This upright plate is one flank of a feed-pushing robot's chassis and carries a drive wheel; 400 are needed a year. Positions are (rearward, up) in mm from the floor under the machine's centre. Two bearing units with M10 bolts on an 83 mm square clamp it from both sides, about a 30 mm axle at (160, 125). The gearmotor's torque arm holds on by an M10 screw at (160, 285), whose height varies by 2 mm. Floor plates lie under it at 62.7, slotted for 60 mm tabs at -260, -60 and 310; a top plate lies on it at 424.1, slotted at -240 and 280. Tabs 60 mm long reach it from a 9.5 mm bulkhead at (339.8, 140) and (339.8, 340), and from a 15.9 mm castor bridge at (-385, 182). A fuse holder needs M4 threads at (-369, 240) and (-291, 240). The wheel brings 2.2 kN, 56 mm outboard; the arm brings 690 N fore and aft.

The wheel's offset load bends the plate sideways with 2,200 × 0.056 = 123 N m. In 12.7 mm S235, a strip as wide as the 108 mm bearing flange, less two bolt holes, would see 53 MPa if it carried everything alone. The plate is cut by laser in one pass, with the M4 holes drilled and tapped afterwards, then welded and powder-coated.

Five tabs, 8 mm high, drop into the floors and the top plate, and three slots take the bulkhead and the bridge with 0.5 mm of play. The chassis so locates itself for welding. The axle passes a 46 mm hole, and the bearings do the centring. The arm's screw sits in an upright slot, 15 by 11 mm: it finds its own height but is held fore and aft, where the force acts. The nose reaches forward to -450 to hold the castor bridge, with its corners rounded to 30 mm. A 340 by 120 mm window opens the flank.

CAD program (CadQuery, mm):

```python
"""Side plate. x runs toward the rear, y upward."""

import math
import cadquery as cq

SIDES = (1, -1)
SHEET = 3.04
PLATE, THICK_PLATE, HEAVY_PLATE = 9.53, 12.7, 15.88
CLEAR = {3: 3.4, 4: 4.5, 5: 5.5, 6: 6.6, 8: 9, 10: 11, 12: 13.5}
FLOOR_Z = 50
FLOOR_TOP = FLOOR_Z + THICK_PLATE
TOP_Z = 440
TOP_UNDER = TOP_Z - HEAVY_PLATE
FRONT_Y = -330
REAR_Y = 360
NOSE_Y = -450
BULKHEAD_Y = 335
SIDE_WINDOW, SIDE_WINDOW_AT = (340, 120), (-70, 320)
TAB_L, TAB_H, TAB_PLAY = 60, 8, 0.5
FRONT_TABS, REAR_TAB, TOP_TABS, BULKHEAD_TABS, BRIDGE_TAB = (-260, -60), 310, (-240, 280), (140, 340), -385
CASTOR_H = 165
SHIMS = 3
BRIDGE_Z = CASTOR_H + SHIMS * SHEET
WHEEL_D = 250
AXLE_Y = 160
UCF_BOLTS = 83
AXLE_WAY_D = 46
ARM_L = 160
ARM_PLAY = 4
FUSE_AT = (-330, 240)  # on the left side plate: x, y
EAR = 12
MAIN_FUSE = (66, 36, 24)


def grid(pitch_x, pitch_y, x=0, y=0):
    """The corners of a rectangle about x, y."""
    return [(x + i * pitch_x / 2, y + k * pitch_y / 2) for i in SIDES for k in SIDES]


def pair(pitch, x=0, y=0, turn=0):
    """Two places about x, y, on a line at that angle."""
    return [(x + u, y + v) for u, v in circle(pitch / 2, 2, turn)]


def circle(radius, count, first=0):
    """Places evenly spaced on a circle."""
    return [polar(radius, first + k * 360 / count) for k in range(count)]


def polar(radius, angle):
    return radius * math.cos(math.radians(angle)), radius * math.sin(math.radians(angle))


def ears(size, x=0, y=0, turn=0):
    """The two screw holes of a bought device."""
    return pair(size[0] + EAR, x, y, turn)


BEARING_HOLES = grid(UCF_BOLTS, UCF_BOLTS)
FUSE_HOLES = ears(MAIN_FUSE, *FUSE_AT)
SLOT_ALONG = TAB_L + TAB_PLAY

plate = (
    cq.Workplane("XY")
    .polyline([(FRONT_Y, FLOOR_TOP), (REAR_Y, FLOOR_TOP), (REAR_Y, TOP_UNDER), (FRONT_Y + 30, TOP_UNDER), (NOSE_Y, BRIDGE_Z + 45), (NOSE_Y, BRIDGE_Z - 25)])
    .close()
    .extrude(THICK_PLATE)
    .edges("|Z").edges("<X").fillet(30)
    .pushPoints([(y, FLOOR_TOP) for y in (*FRONT_TABS, REAR_TAB)] + [(y, TOP_UNDER) for y in TOP_TABS])
    .rect(TAB_L, 2 * TAB_H)
    .extrude(THICK_PLATE)
    .pushPoints([(BULKHEAD_Y + PLATE / 2, z) for z in BULKHEAD_TABS])
    .rect(PLATE + TAB_PLAY, SLOT_ALONG)
    .cutBlind(THICK_PLATE)
    .pushPoints([(BRIDGE_TAB, BRIDGE_Z + HEAVY_PLATE / 2)])
    .rect(SLOT_ALONG, HEAVY_PLATE + TAB_PLAY)
    .cutBlind(THICK_PLATE)
    .pushPoints([SIDE_WINDOW_AT])
    .slot2D(*SIDE_WINDOW)
    .cutBlind(THICK_PLATE)
    .pushPoints([(AXLE_Y, WHEEL_D / 2 + ARM_L)])
    .slot2D(CLEAR[10] + ARM_PLAY, CLEAR[10], 90)
    .cutBlind(THICK_PLATE)
    .pushPoints(FUSE_HOLES)
    .circle(4 / 2)
    .cutBlind(THICK_PLATE)
)

axle_holes = (
    cq.Workplane("XY", origin=(AXLE_Y, WHEEL_D / 2, 0))
    .circle(AXLE_WAY_D / 2)
    .pushPoints(BEARING_HOLES)
    .circle(CLEAR[10] / 2)
    .extrude(THICK_PLATE)
)

result = plate.cut(axle_holes)
```
